The disc you're designing turns with a motor's shaft until the brake clamps it between two nickel-plated steel plates with 161 N. It must then hold 1.3 N m, even at a friction of 0.25.

Datum: the disc's front rubbing face. The rear plate is Ø50 with a 13.5 mm bore. The front plate is Ø50 and 1.8 mm thick, with a 28.5 mm bore. Three posts, 4 mm thick, stand between them on a 44.5 mm circle. The posts' length leaves 2.5 mm for the disc, and any error in that thickness changes the magnet's 0.12 mm air gap.

The driving hub comes from the front and ends only 0.9 mm behind the datum, its last 0.8 mm chamfered. Its spline has 21 teeth with 30° flanks, pitch circle 21 mm, height 1.2 mm. The disc must slide on it, with under 1° of play, and find it blind. Ahead of the front plate, 4 mm are free inside a 33 mm circle, but only 2 mm outside it. Wear allowance is 0.12 mm; volume 30,000 a year.

Torque per newton grows with radius, so the disc rubs only on a rim from 34 to 39.5 mm. At its mean radius of 18.4 mm, two faces hold 2 × 0.25 × 161 × 0.0184 = 1.5 N m. The rim clears the posts by 0.5 mm, and its pressure is about 0.5 MPa. Inside it both faces are sunk by 0.2 mm, more than the wear allowance.

The hub hardly reaches the disc itself. A 26.5 mm boss therefore carries the spline 4 mm forward, through the front plate's bore, and gives about 3 mm of full engagement. A 1.2 mm cone at its mouth helps the teeth to meet. With 0.06 mm of play at each flank, the disc slides freely and rocks by 0.65°.

The material is a phenolic friction lining, hot-pressed with the boss. The spline is broached, and both faces are turned to 2.5 ±0.02 mm, because that size sets the air gap.

CAD program (CadQuery, mm):

```python
"""Friction disc."""

import math
import cadquery as cq

LEAD_IN = 0.3
MOULD_DRAFT = 1
DISC_D, DISC_T, DISC_LAND_D, DISC_RECESS = 39.5, 2.5, 34, 0.2
DISC_BOSS_D, DISC_BOSS_H, DISC_LEAD_IN = 26.5, 4, 1.2  # the boss carries the spline forward, so that the hub ends well short of the rear plate
SPLINE_TEETH, SPLINE_D, SPLINE_DEPTH, SPLINE_ANGLE, SPLINE_PLAY = 21, 21, 1.2, 30, 0.06


def slope(angle):
    return math.tan(math.radians(angle))


def repeated(corners, angles):
    """Corners (x, y), turned about the origin to each of the angles."""
    turns = [(math.cos(math.radians(angle)), math.sin(math.radians(angle))) for angle in angles]
    return [(x * c - y * s, x * s + y * c) for c, s in turns for x, y in corners]


def spline_corners(play=0):
    """The hub's straight-flanked spline, grown by play."""
    half = math.pi * SPLINE_D / SPLINE_TEETH / 4 + play
    tip, root = SPLINE_DEPTH / 2 + play, -SPLINE_DEPTH / 2 + play
    flank = [(SPLINE_D / 2 + rise, half - rise * slope(SPLINE_ANGLE)) for rise in (root, tip)]
    tooth = [(x, -y) for x, y in flank] + [(x, y) for x, y in reversed(flank)]
    return repeated(tooth, [90 + 360 * k / SPLINE_TEETH for k in range(SPLINE_TEETH)])


def disc_blank():
    """The friction disc without its spline: it rubs on its rim only, and a cone in its boss leads the hub in."""
    rim, land, boss, back = DISC_D / 2, DISC_LAND_D / 2, DISC_BOSS_D / 2, DISC_T - DISC_RECESS
    mouth = (SPLINE_D + SPLINE_DEPTH) / 2 + LEAD_IN
    bore = (SPLINE_D - SPLINE_DEPTH) / 2 - LEAD_IN / 2
    return (
        cq.Workplane("XZ")
        .polyline([
            (mouth, -DISC_BOSS_H), (boss, -DISC_BOSS_H), (boss + DISC_BOSS_H * slope(2 * MOULD_DRAFT), DISC_RECESS), (land, DISC_RECESS), (land, 0),
            (rim, 0), (rim, DISC_T), (land, DISC_T), (land, back), (bore - DISC_BOSS_H * slope(MOULD_DRAFT), back), (bore, DISC_LEAD_IN - DISC_BOSS_H),
        ])
        .close()
        .revolve(360, (0, 0, 0), (0, 1, 0))
    )


spline = cq.Workplane("XY").polyline(spline_corners(SPLINE_PLAY)).close().extrude(DISC_BOSS_H, both=True)

result = disc_blank().cut(spline)
```
